A hardened servo pinion with a 3.00 mm bore has to run on a ground 1.995 pin, which itself lies loose in 2 H7 bushes in the case, and this part goes between them. Taking the top face of the gear below as zero, the pinion reaches from 0.25 to 5.85 and must be held at that height while the gear below turns faster; a fixed face lies above at 6.0. At stall, for two seconds, 340 N press sideways at a near standstill, normal running is up to about 420 rpm in grease, and play here adds to the servo's free play; 20,000 a year.

Steel on steel would risk seizing in a greased joint with so little play, so the bush is phosphor bronze. Stall presses it with 340 N / (2 x 5.85 mm) = 29 MPa, at almost no sliding speed.

It's 5.85 long: flush with the pinion's top, and 0.25 out of its underside. That lower end is the thrust face, so bronze and not the pinion's hard teeth rubs on the gear below.

The outside is 3.02, a 0.02 press in the pinion, which leaves a wall of about 0.5. Pressing closes such a thin wall by about as much as the play on the pin. The bush is therefore turned and reamed from bar, then reamed again to 2 H7 once it's in place. The end that goes in first has an outside chamfer, and the other an inside chamfer that finds the pin.

CAD program (FreeCAD, mm):

```python
"""Gear bush, drawn upside down: z = 0 is the end flush with the pinion's top, and z = 5.85 is the thrust face on the gear below."""

import FreeCAD as App
import Part
from FreeCAD import Vector

BREAK = 0.15
FIRST_GEAR_Z = 13.7
FIRST_PINION_L = 2.75
THIRD_PINION_Z = 16.7
THIRD_PINION_L = 5.6
RUNNING_BORE = 2
GEAR_BUSH_D, GEAR_BUSH_PRESS, GEAR_BUSH_Z = 3, 0.02, FIRST_GEAR_Z + FIRST_PINION_L
GEAR_BUSH_L = THIRD_PINION_Z + THIRD_PINION_L - GEAR_BUSH_Z


def seat(d, mouth, lead):
    """A bore with a lead-in at its mouth."""
    bore = Part.makeCylinder(d / 2, mouth)
    lead_in = Part.makeCone(d / 2, d / 2 + lead, lead, Vector(0, 0, mouth - lead))
    return bore.fuse(lead_in)


d = GEAR_BUSH_D + GEAR_BUSH_PRESS
length = GEAR_BUSH_L

bush = Part.makeCylinder(d / 2, length)
bush = bush.makeChamfer(BREAK, [e for e in bush.Edges if e.CenterOfMass.z < 0.01])
bush = bush.cut(seat(RUNNING_BORE, length, BREAK)).removeSplitter()

result = bush
Part.show(result)
```
